The job is to keep rotor vibration, 117 Hz in a hover, away from a 4.2 kg camera head. The head's plate stands over a drone's deck on four stacks, with three of these parts in each: one under the deck, one between the plates, one on top. That makes 720 a year.

Each part sits between flat faces that a metal sleeve holds 7.5 mm apart; the top and bottom ones press on 15 mm washers. The sleeve is 7 mm in diameter and runs through the stack. The plates are 3 and 4 mm thick and have 11 mm holes round it; the deck's hole is shared by two parts, one from each side. The plates' ears are 26 mm wide. Together the stacks and the plates that they bend should give about 350 N/mm, so that the head bounces below 50 Hz. A hard manoeuvre moves a corner by up to 1.3 mm, and no part may go slack. Outdoor use.

Silicone of 50 Shore A keeps its springiness in heat and cold. I mould it 9.4 mm high for the 7.5 mm space, so the rings are squeezed by 1.9 mm on average. Silicone takes a set of some 10%, which leaves 1.71 mm, and rings moulded 0.2 mm low still keep 1.53 mm, more than the 1.3 mm that a corner moves. Rings of 8.9 mm would start with 1.4 mm and keep only 1.08 mm when they are low, so the unloaded side could go slack by 0.2 mm or more. On 15 mm washers the outer two rings would also give more than the middle one, and leave it less than its share of the squeeze. I therefore ask the mount's designer for M5 washers 20 mm across, which cover the ring's whole flat end, so that the three rings share the squeeze evenly.

The outside is 22 mm, inside the 26 mm ears. A collar, 11 mm across and 0.9 mm high, centres the ring in the plate's hole and keeps the plate's edge off the sleeve. Two collars enter the 3 mm deck and still leave 1.2 mm between them. The 6.8 mm bore grips the 7 mm sleeve lightly.

With 720 a year a simple two-part mould is justified. It parts at the shoulder above the collar. From there the side tapers from 22 to 21 mm for release, and the far edge has a 1.2 mm radius. The stiffness is an estimate, to be measured on the first rings, mounted between their plates. Rings of 8.9 mm on 15 mm washers would give about 350 N/mm; the greater height and the wider washers raise it above that, and at 415 N/mm the 4.2 kg head bounces at 50 Hz. If it comes near that, a softer silicone in the same mould must bring it back to 350 N/mm.

The model, in build123d:

```python
"""Damper ring. Silicone of 50 Shore A; its collar centres it in a plate.

Four stacks and the plates that they bend are to give about 350 N/mm. The gimbal then bounces at 46 Hz, two fifths of the rotors' speed in a hover, and rocks at 10 Hz
on the ground and 20 Hz in flight. At 2.5 g sideways with the rated payload a ring moves 1 of its 1.9 preload, and 1.3 across the corners."""

from build123d import *

RING_D, RING_H, RING_COLLAR_D, RING_COLLAR_H = 22, 7.5, 11, 0.9
RING_FREE, RING_BORE = RING_H + 1.9, 6.8  # as moulded: it grips its sleeve, and the stack squeezes it


def turned(*points):
    """The half section of a piece that is round about z, as (diameter, z)."""
    with BuildSketch(Plane.XZ) as section:
        Polygon(*[(d / 2, z) for d, z in points], align=None)
    return section.sketch


with BuildPart() as ring:
    revolve(turned((RING_BORE, -RING_COLLAR_H), (RING_COLLAR_D, -RING_COLLAR_H), (RING_COLLAR_D, 0), (RING_D, 0), (RING_D - 1, RING_FREE), (RING_BORE, RING_FREE)), Axis.Z)
    fillet(ring.edges().group_by(Axis.Z)[-1].sort_by(SortBy.RADIUS)[-1], 1.2)

result = ring.part
```
